Please design the piece that stops a rope's two ends from dropping out of a servo drum when the rope goes slack. The rope's pull itself is taken by the drum.

Datum: the drum's axis and underside. The drum is 23.4 mm across and 4.2 high. Two notches, 3.4 wide, run right through its height and open at the rim, 14° either side of the x axis. In each lies a copper sleeve, 2 mm thick and 3 long, centred at radius 10 and height 1.7.

An M3 screw in the servo's shaft, with a 7 mm washer, clamps down on the drum's axis from above. Below the drum, the servo's case lies at −1.8, with a 13 mm boss up to −0.3. The drum swings 38° each way, and the next drum's rim is 12.3 mm from this axis, square to x. Two of the drums have the servo bed's wall on one side instead, 12.2 mm from the axis. Dry, indoors. 120 a year.

The sleeves can escape outward, upward or downward, so the keeper is a clip that slides over the rim from the side and closes all three ways. It is printed in PA12, because a lip below and teeth inside would need a complicated mould for 120 pieces.

The top plate is 1 mm thick and has a 3.4 mm hole, so the shaft's own screw holds it. The outer wall stands 0.2 mm off the rim. The lower lip begins 8 mm from the axis, clear of the 6.5 mm radius of the boss, and passes 0.6 mm over the case.

Two teeth reach down into the notches to 0.2 mm above the sleeves. They are 2.6 mm wide in notches of 3.4 mm.

The clip is 11.2 mm wide and reaches a radius of 12.9 mm. Turned 38°, its corner stands 11.6 mm to the side, short of the next drum, and 0.6 mm short of the bed's wall.

CAD program (build123d, mm):

```python
"""Drum keeper."""

from functools import cache
from build123d import *

SLEEVE_D = 2
DRUM_R = 11.7
DRUM_H = 4.2
DRUM_GROOVE = 1.7
KEEPER_T, KEEPER_W, KEEPER_LIP_R, KEEPER_PLAY = 1, 11.2, 8, 0.2  # the clip that shuts both notches
KEEPER_TOOTH = (9.6, 1.35, 3.95)  # its teeth reach in to this x, between these y
UP = (Align.CENTER, Align.CENTER, Align.MIN)


def brick(x, y, z):
    """A box between two values on each axis."""
    return Solid.make_box(x[1] - x[0], y[1] - y[0], z[1] - z[0], Plane((x[0], y[0], z[0])))


@cache
def make_drum_keeper():
    # Slides over the drum's rim and shuts both sleeves in, from outside, above and below. Its teeth stand in the notches, and the spline screw holds it
    inner, top, under = DRUM_R + KEEPER_PLAY, DRUM_H + KEEPER_T, -KEEPER_PLAY
    with BuildPart() as keeper:
        with BuildSketch(Plane.XY.offset(under - KEEPER_T)):
            SlotCenterToCenter(2 * DRUM_R, KEEPER_W)
            Circle(inner + KEEPER_T, mode=Mode.INTERSECT)
            with Locations((-KEEPER_W / 2, 0)):
                Rectangle(2 * DRUM_R, 2 * DRUM_R, align=(Align.MAX, Align.CENTER), mode=Mode.SUBTRACT)
        extrude(amount=top - under + KEEPER_T)
        with Locations((0, 0, under)):
            Cylinder(inner, DRUM_H - under, align=UP, mode=Mode.SUBTRACT)
            add(brick((-DRUM_R, KEEPER_LIP_R), (-DRUM_R, DRUM_R), (-KEEPER_T, 0)), mode=Mode.SUBTRACT)
        reach, near, far = KEEPER_TOOTH
        for way in (-1, 1):
            add(brick((reach, inner), sorted((way * near, way * far)), (DRUM_GROOVE + SLEEVE_D / 2 + KEEPER_PLAY, DRUM_H)))
        with Locations((0, 0, top)):
            Hole(3.4 / 2, KEEPER_T)
    return keeper.part


result = make_drum_keeper()
```
